A drone's flight controller misreads its motion if rotor vibration reaches it. This small platform carries the controller and a radio receiver on soft mounts.

- Carries a 38 × 54 mm controller (55 g) and a 34 × 20 mm receiver (12 g), both stuck on with foam tape, long sides in line with and across the platform respectively.
- Stands on four gel mounts at (±22, ±46) mm from its centre, each 12 mm across and 0.5 N/mm stiff. Their M3 studs stand 7 mm proud and take locknuts 4 mm high.
- Rotors turn at 60 Hz and faster; the loaded platform should swing at less than half of that.
- Must not short a circuit or a chafed lead that touches it.
- 150 a year.

The mounts give 4 × 0.5 = 2 N/mm together. With the two units and a light platform, about 85 g in all, the natural frequency is √(2000/0.085)/2π = 24 Hz, under half of 60 Hz. A lighter platform would only raise that figure, so there is no need to cut weight out of it.

Phenolic laminate insulates, and a 2 mm sheet of this size weighs about 16 g. The studs allow 3 mm at most under a full locknut, so 2 mm leaves a millimetre of thread showing.

The plan is 56 × 104 mm, which puts 6 mm of material outside each hole's centre. Controller and receiver sit one behind the other between the nuts. Corners are rounded to 5 mm. It is a flat outline with four 3.4 mm holes, routed from sheet taped to the table, so it needs no clamps in the cutter's way.

CAD program (FreeCAD, mm):

```python
"""Deck."""

import FreeCAD as App
import Part
from FreeCAD import Vector

CLEAR = {3: 3.4, 4: 4.5}
PLATE = 1.5
DECK = (56, 104)
DECK_T = 2
DECK_HOLES = [(sx * 22, sy * 46) for sx in (1, -1) for sy in (1, -1)]


def drilled(shape, holes, thickness=PLATE):
    for d, places in holes.items():
        for x, y in places:
            shape = shape.cut(Part.makeCylinder(d / 2, thickness, Vector(x, y, 0)))
    return shape


deck = Part.makeBox(*DECK, DECK_T, Vector(-DECK[0] / 2, -DECK[1] / 2, 0))
corners = [
    e
    for e in deck.Edges
    if e.BoundBox.ZLength > DECK_T / 2
]
deck = deck.makeFillet(5, corners)
deck = drilled(deck, {CLEAR[3]: DECK_HOLES}, DECK_T)

result = deck
Part.show(result)
```
